- Job: one of two supports that hold the pin on which a lifting mast tilts ±10° sideways.
- Datum: the pin's axis, horizontal, fore and aft.
- Pin: 50 mm diameter, fixed in both supports.
- Mast foot: turns between the supports and is 140 mm long over its bush flanges.
- Ground: a steel base plate, top face 89 mm below the axis, 250 mm across the machine and 200 mm along the pin.
- Keeper: a flat plate on the rear support's outer face locks the pin. Its two M10 bolts sit 45 mm below the axis, 30 mm to each side.
- Load on each support: 37 kN down or 35 kN up, plus 6 kN from the tilt cylinder.
- Outdoors, wet and dusty.
- 80 a year.

The support has to pass 35 kN of pull from a 50 mm pin into a plate 89 mm below. I cut it from 15 mm S355 plate by laser. The eye has a radius of 55 mm, which leaves 30 mm of steel on each side of the bore. With the tilt cylinder's 6 kN added in full, the pull there is 41,000 / (2 × 30 × 15) = 46 MPa, and the pin presses on the bore with 43,000 / (50 × 15) = 57 MPa. S355 yields at 355 MPa.

The flanks spread to a 220 mm foot. That gives a long weld and still leaves 15 mm of base plate at each end for the bead. Welding would pull two finished bores out of line, so the pair is bored together afterwards.

Both cheeks get the two M10 holes for the keeper, although only the rear one uses them. That keeps them one piece to cut and stock, and neither can be welded on at the wrong end.

CAD program (FreeCAD, mm):

```python
"""Pivot cheek. The pin's axis lies on z and y points up; the face toward the mast is at z = 0."""

import math
import FreeCAD as App
import Part
from FreeCAD import Vector

SLEEVE_Z = 42  # heights from here to PIVOT_TOP are the whole machine's; this part takes only TILT_Z - PIVOT_TOP, 89
TILT_Z = SLEEVE_Z + 320  # mast pivot
FORK_ROOM = (190, 65)
SLEEVE_WALL = 8
SLEEVE_H = FORK_ROOM[1] + 2 * SLEEVE_WALL
SLEEVE_TOP = SLEEVE_Z + SLEEVE_H
PLATE_T = 15
BEAM = 120
BEAM_Z = SLEEVE_TOP + PLATE_T
BEAM_TOP = BEAM_Z + BEAM
PIVOT_PLATE = (200, 250, 15)
PIVOT_TOP = BEAM_TOP + PIVOT_PLATE[2]
CHEEK_T = 15
CHEEK_BASE = 220
CHEEK_R = 55
TILT_PIN_D = 50
KEEPER_Y, KEEPER_Z = 30, -45


def polar(r, degrees):
    return r * math.cos(math.radians(degrees)), r * math.sin(math.radians(degrees))


def ear_outline(base, height, r, toe=0):
    """An ear of radius r about the origin; its flanks run to a base that lies height below."""
    foot = Vector(base / 2, toe - height, 0)
    touch = polar(r, math.degrees(math.atan2(foot.y, foot.x) + math.acos(r / foot.Length)))
    side = [touch, (foot.x, foot.y), *([(foot.x, -height)] if toe else [])]
    points = [Vector(x, y, 0) for x, y in side + [(-x, y) for x, y in side[::-1]]]
    flanks = Part.makePolygon(points)
    arc = Part.Arc(points[-1], Vector(0, r, 0), points[0]).toShape()
    return Part.Face(Part.Wire([*flanks.Edges, arc]))


def bore(piece, d, depth, *places):
    """Cuts holes into the piece, along -z from each place."""
    for place in places:
        piece = piece.cut(Part.makeCylinder(d / 2, depth, Vector(*place), Vector(0, 0, -1)))
    return piece


cheek = ear_outline(CHEEK_BASE, TILT_Z - PIVOT_TOP, CHEEK_R, toe=15).extrude(Vector(0, 0, CHEEK_T))
cheek = bore(cheek, TILT_PIN_D, CHEEK_T, (0, 0, CHEEK_T))
cheek = bore(cheek, 10, CHEEK_T, *[(y, KEEPER_Z, CHEEK_T) for y in (-KEEPER_Y, KEEPER_Y)])  # M10

result = cheek
Part.show(result)
```
